- Job: holds one end of a cross rail behind the back plate of a wearable lifting aid. Sliders that carry the hip rods run on this rail.
- Datum: the rail's centre line, at its end face.
- Rail: 25 mm square aluminium tube, flush with the block's outer face.
- Back plate: flat, 4 mm thick, its near face 26 mm in front of the datum. It has two 4.5 mm holes, 8 mm above and below the rail's centre and 6 mm in from the rail's end, for M4 × 12 screws.
- Room: a slider comes to within 15 mm of the rail's end.
- Load: 14 N rearward from the rod, and up to 25 N down, half the device's greatest weight.
- Worn against clothing; sweat and dust.
- 20 a year.

The block has to bridge 26 mm from the plate to the rail's centre and close round a square tube. The loads are a few tens of newtons, so PA12 sintered from powder is strong enough and needs no tool.

It is a plain prism 12 mm wide, which leaves 3 mm to the slider at its last position. The window is 25.3 mm square: 0.3 mm of play suits a printed fit that doesn't slide. A 0.6 mm lead-in on both faces helps the rail in. Outside, the block is 33 mm high, with about 3.9 mm of wall above, below and behind the rail.

Screws cut straight into nylon wear out when a frame is taken apart often. Two 5 mm holes, 10 mm deep, take heat-set M4 inserts instead. The screws reach 8 mm in, so they don't bottom, and 3.3 mm of nylon remains between hole and window. The rear corners are rounded to 2 mm, since they face outward.

CAD program (build123d, mm):

```python
"""End block. The origin is on the rail's centre line, in the middle of the block's width, 6 mm in from the rail's end face.
x points to the rear, y along the rail and z up.
"""

import math
from build123d import *

LEFT, RIGHT = -1, 1
FIXED = 0.3
RAIL_X = 159
RAIL = 25
PLATE_X, PLATE_T = 129, 4  # front face
BLOCK_H = 33
END_BLOCK_W = 12
END_SCREWS = (-8, 8)
UP = (Align.CENTER, Align.CENTER, Align.MIN)


def corner(before, at, after):
    """A rounded corner: where the arc starts, its middle, where it ends, and the degrees that it turns to the left."""
    a, p, b = (Vector(*q[:2]) for q in (before, at, after))
    radius = at[2] if len(at) > 2 else 0
    come, go = (p - a).normalized(), (b - p).normalized()
    turn = math.atan2(come.cross(go).Z, come.dot(go))
    if not radius:
        return p, None, p, math.degrees(turn)
    back = radius * math.tan(abs(turn) / 2)
    return p - come * back, p + (go - come).normalized() * radius * (1 / math.cos(turn / 2) - 1), p + go * back, math.degrees(turn)


def outline(points):
    """A sketch from corners (x, y) or (x, y, radius)."""
    if sum(p[0] * q[1] - q[0] * p[1] for p, q in zip(points, points[1:] + points[:1])) < 0:
        points = points[::-1]
    corners = [corner(points[k - 1], p, points[(k + 1) % len(points)]) for k, p in enumerate(points)]
    with BuildSketch() as sketch:
        with BuildLine():
            for k, (start, middle, end, _) in enumerate(corners):
                Line(corners[k - 1][2], start)
                if middle is not None:
                    ThreePointArc(start, middle, end)
        make_face()
    return sketch.sketch


def layer(sketch, low, high, mode=Mode.ADD, plane=Plane.XY):
    """Extrudes a sketch between two heights over a plane."""
    extrude(plane.offset(low) * sketch, amount=high - low, dir=plane.z_dir, mode=mode)


def drill(at, way, d, depth):
    with Locations(Plane(at, z_dir=way)):
        Cylinder(d / 2, depth, align=UP, mode=Mode.SUBTRACT)


BLOCK_FOOT = PLATE_X + PLATE_T - RAIL_X


def rail_window(width, play):
    """The way of the rail through a block, with a lead-in on both faces."""
    Box(RAIL + play, width, RAIL + play, mode=Mode.SUBTRACT)
    for side in (LEFT, RIGHT):
        with BuildSketch(Plane((0, side * width / 2, 0), x_dir=(1, 0, 0), z_dir=(0, -side, 0)), mode=Mode.PRIVATE) as mouth:
            Rectangle(RAIL + play + 1.2, RAIL + play + 1.2)
        extrude(mouth.sketch, amount=0.6, taper=45, mode=Mode.SUBTRACT)


half = BLOCK_H / 2
with BuildPart() as block:
    layer(outline([(BLOCK_FOOT, -half), (half, -half, 2), (half, half, 2), (BLOCK_FOOT, half)]), -END_BLOCK_W / 2, END_BLOCK_W / 2, plane=Plane.XZ)
    rail_window(END_BLOCK_W, FIXED)
    for z in END_SCREWS:
        drill((BLOCK_FOOT, 0, z), (1, 0, 0), 5, 10)

result = block.part
```
